- Floor of a push cart for a welding arm; 150 a year. Datum: arm's axis on the top face, y toward the handle.
- Below: steel rails, outer faces x ±290, y −150 to 620, and between them cross rails 20 wide at y −40, 280 and 520; outriggers butt at x ±290; castor pads 72 × 100 at (±220, −118).
- Rear castors (±228, 645): M8 from below on 52 × 80; 16 deep at y 605, right through to nuts at y 685.
- Above: pedestal, M10 at (±105, ±105), 13 deep; 45 mm posts at (±221, 620), partly over castor screws.
- Screwed from below: cooler M6 (−170 ±90, 297 ±40); controller M6 (37 ±125, 656 ±35), back at y 712; welder M8 (−46 ±160, 518 ±52); pillar M8 (−85, 414).
- Earthing: M6 (230 ±12, −60 ±9), (−170, 690), (70, 185); M8 (276, −62). Clamp rest: M6 (−260, 410 ±14).
- The arm tips the cart with 204 N m over feet at y −115; everything else weighs 140 kg.

Weight and thread depth set this plate. Counted as if all its weight stood on the arm's axis, 115 mm behind the front feet, the cart needs 181 kg against 204 N m, so the deck must bring at least 41. I take 20 mm S235, which weighs 80 kg and lifts the holding moment to 248 N m.

The same thickness takes the 16 mm deep castor screws as threads. That matters under the handle posts, where no nut could be reached. Pedestal, earthing and clamp rest are tapped too; cooler, controller, welder and pillar get clearance holes, since their screws come from below.

Laser cutting gives the outline and drilling and tapping the holes, with no bends. The sides lie at x ±290, flush with the rails, so the outriggers can butt on the edge. Behind y 620 the plate narrows to 544 mm, and it ends at y 715, just behind the controller. The front corners are cut off by 35 mm. Eight spare 11 mm holes, three 4 mm ones and a shallow recess in the front edge complete it. Only four of the spare holes take a bolt and nut: those at (±210, −92) end on the castor pads, and those at (±260, −34) on a cross rail.

The model, in CadQuery:

```python
"""Deck. z = 0 is its underside; the top face, the brief's datum, lies at z = 20."""

import cadquery as cq

CLEAR = {6: 6.6, 8: 9}  # clearance holes
DECK = dict(t=20, width=580, front=-180, rear=715, corner=35, bay=330, bay_depth=8, step=620, tail=544)
SPARE_HOLES = ((210, -92), (260, -34), (260, 73), (231, 172))
EDGE_HOLES = dict(d=4, x=-265, y=(-130, -105, 105))
CASTOR = dict(holes=(52, 80), rear=(228, 645))
PEDESTAL = dict(foot_bolts=210)
EARTH = dict(x=(204, 286), y=(-78, -42), clamp=48, screws=(24, 18), bolt=(276, -62), stud=(-170, 690), strap=((70, 106), (70, 185)))
REST = dict(y=(385, 435), screw_x=-260, screws=28)  # where the work clamp is parked
WELDER = dict(at=(-46, 518, 218), legs=(320, 104))
SHELF = dict(pillar=(-85, 414))
COOLER = dict(x=(-285, -55), y=(237, 357), screws=(180, 80))
CONTROLLER = dict(x=(-120, 194), y=(600, 712), screws=(250, 70))


def grid(dx, dy, at=(0, 0)):
    """Four places at the corners of a rectangle."""
    return [(at[0] + sx * dx / 2, at[1] + sy * dy / 2) for sx in (-1, 1) for sy in (-1, 1)]


def middle(thing):
    return sum(thing["x"]) / 2, sum(thing["y"]) / 2


def both(x, y):
    """A place on the right, and its twin on the left."""
    return [(side * x, y) for side in (1, -1)]


def about(size):
    return -size / 2, size / 2


LEGS = grid(*WELDER["legs"], at=WELDER["at"][:2])
COOLER_SCREWS = grid(*COOLER["screws"], at=middle(COOLER))
CONTROLLER_SCREWS = grid(*CONTROLLER["screws"], at=middle(CONTROLLER))
EARTH_SCREWS = grid(*EARTH["screws"], at=(EARTH["x"][0] + EARTH["clamp"] / 2 + 2, sum(EARTH["y"]) / 2))
REST_SCREWS = [(REST["screw_x"], sum(REST["y"]) / 2 + y) for y in about(REST["screws"])]
PEDESTAL_BOLTS = grid(PEDESTAL["foot_bolts"], PEDESTAL["foot_bolts"])

d, w = DECK, DECK["width"] / 2
half = [
    (d["bay"] / 2 - d["bay_depth"], d["front"] + d["bay_depth"]),
    (d["bay"] / 2, d["front"]),
    (w - d["corner"], d["front"]),
    (w, d["front"] + d["corner"]),
    (w, d["step"]),
    (d["tail"] / 2, d["step"] + w - d["tail"] / 2),
    (d["tail"] / 2, d["rear"]),
]
holes = [
    ([place for at in both(*CASTOR["rear"]) for place in grid(*CASTOR["holes"], at=at)], 8),
    (PEDESTAL_BOLTS, 10),
    ([EARTH["bolt"]], 8),
    (EARTH_SCREWS + REST_SCREWS + [EARTH["stud"], EARTH["strap"][1]], 6),
    (COOLER_SCREWS + CONTROLLER_SCREWS, CLEAR[6]),
    (LEGS + [SHELF["pillar"]], CLEAR[8]),
    ([place for hole in SPARE_HOLES for place in both(*hole)], 11),
    ([(EDGE_HOLES["x"], y) for y in EDGE_HOLES["y"]], EDGE_HOLES["d"]),
]

deck = (
    cq.Workplane("XY")
    .polyline(half + [(-x, y) for x, y in reversed(half)])
    .close()
    .extrude(d["t"])
    .edges("|Z and >Y")
    .fillet(15)
)
for places, size in holes:
    deck = deck.cut(cq.Workplane("XY").pushPoints(places).circle(size / 2).extrude(d["t"]))

result = deck
```
